Each outer end of a sludge auger needs a journal, two per machine and 240 a year. Zero is the end face of the auger's steel core tube; positive is outward.

The tube is bored to 51 mm for 24 mm inward. A hardened sleeve for the seals, bore 30.07 mm, sits from +4 to +30. Then comes a 30 × 62 × 20 mm ball bearing from +30 to +50, whose bore measures 29.990 to 30.000 mm. A 38 mm end washer and an M6 bolt must clamp its inner ring against the sleeve. The hood's side is at +50, and the auger is put in between two such sides.

The flights can load the bearing with 1.2 kN. That force stands still while the journal turns. No torque passes. Dirty water reaches the part as far as the seals.

Because the load stands still and the shaft turns, a loose inner ring would creep and wear its seat. The seat is therefore ground to 30.008 to 30.015 mm, which gives 8 to 25 µm of interference in the bearing's bore.

I turn it from 304 stainless bar: it sits in dirty water and is welded to the core tube. It is soft, which is acceptable because the seals run on the hardened sleeve.

The root is 50.96 mm in diameter, fits the tube's bore and ends in a shoulder at +4 for the sleeve. The journal is 30 mm from there on. At the shoulder the bending is 1,200 × 36 = 43 N m, or 16 MPa.

It stops at +49, 1 mm inside the bearing's face. The washer therefore presses on the ring, not on the shaft, and the auger still passes between the hood's sides. An M6 thread, 16 mm deep, takes the bolt. A stud in the same thread draws the bearing on.

The model, in build123d:

```python
"""Auger stub. z runs outward along the auger's axis from the middle of the hood; the core tube's end face, zero in the brief, is at z = 344."""

import math
from build123d import *

LEFT = (1, 0, 0)
UP = (0, 0, 1)
DOWN = (0, 0, -1)
COARSE = {3: 0.5, 4: 0.7, 5: 0.8, 6: 1, 8: 1.25, 10: 1.5, 12: 1.75, 16: 2}
K6 = 0.01


def tapped(points, z, size, depth, blind=False, pitch=None, along=DOWN):
    """Threaded holes: depth is the full thread of a blind hole, or the wall of a through hole."""
    pitch = pitch or COARSE[size]
    core = math.ceil((size - pitch) * 10 - 0.01) / 10
    thread = depth if blind else depth + 2 * pitch
    return [{"at": (*p, z), "along": along, "d": core, "depth": thread + 2 * pitch + 0.3 * core, "tap": size, "tap_depth": thread, "pitch": pitch, **({} if blind else {"open": depth})} for p in points]


HOOD_W = 800
CHEEK_T = 6
SHELL_W = HOOD_W - 2 * CHEEK_T
CORE_X = (60, 344)
CORE_SEAT = 51
STUB_ROOT = 320
PILOT_D = CORE_SEAT - 0.04
STUB_SHOULDER = CORE_X[1] + 4
AUGER_BEARING = (30, 62, 20)
STUB_END = SHELL_W / 2 - 1  # the auger goes in between the cheeks
STUB_R = (AUGER_BEARING[0] + K6) / 2
STUB_TURNED = [(0, STUB_ROOT), (PILOT_D / 2 - 0.4, STUB_ROOT), (PILOT_D / 2, STUB_ROOT + 0.4), (PILOT_D / 2, STUB_SHOULDER), (STUB_R, STUB_SHOULDER), (STUB_R, STUB_END - 1), (STUB_R - 1, STUB_END), (0, STUB_END)]
STUB_HOLES = tapped([(0, 0)], STUB_END, 6, 16, True)  # a stud in this thread draws the bearing on by its inner ring


def outline(points, plane=Plane.XY):
    """A polygon; a third number rounds that corner."""
    flat = [p[:2] for p in points]
    if sum(a[0] * b[1] - a[1] * b[0] for a, b in zip(flat, flat[1:] + flat[:1])) < 0:
        flat.reverse()
    with BuildSketch(plane) as sketch:
        Polygon(*flat, align=None)
        for p in points:
            if len(p) == 3:
                fillet(sketch.vertices().sort_by_distance(p[:2])[0], p[2])
    return sketch.sketch


def half_section(points):
    return outline(points, Plane.XZ)


def drill(holes):
    """Cuts a table of holes; threads are plain, at their major diameter."""
    for h in holes:
        r, wide = h["d"] / 2, h.get("tap", h.get("ream", h["d"])) / 2
        if "open" in h:
            sink = h.get("countersink", 2 * wide) / 2
            shape = [(0, -0.01), (sink, -0.01), *([(wide, sink - wide)] if sink > wide else []), (wide, h["open"] + 0.01), (0, h["open"] + 0.01)]
        else:
            shape = [(0, 0), (wide, 0), *([(wide, h["tap_depth"]), (r, h["tap_depth"])] if "tap" in h else []), (r, h["depth"] - 0.6 * r), (0, h["depth"])]
        axis = Plane(h["at"], z_dir=h["along"])
        revolve(axis * half_section(shape), Axis(h["at"], h["along"]), mode=Mode.SUBTRACT)


def mill_keyseat(key):
    with BuildSketch(Plane((key.floor, 0, key.z), x_dir=UP, z_dir=LEFT)) as slot:
        SlotOverall(key.length, key.width)
    extrude(slot.sketch, amount=key.high, mode=Mode.SUBTRACT)


profile = STUB_TURNED
holes = STUB_HOLES
keys = ()

with BuildPart() as piece:
    revolve(half_section(profile), Axis.Z)
    drill(holes)
    for key in keys:
        mill_keyseat(key)

result = piece.part
```
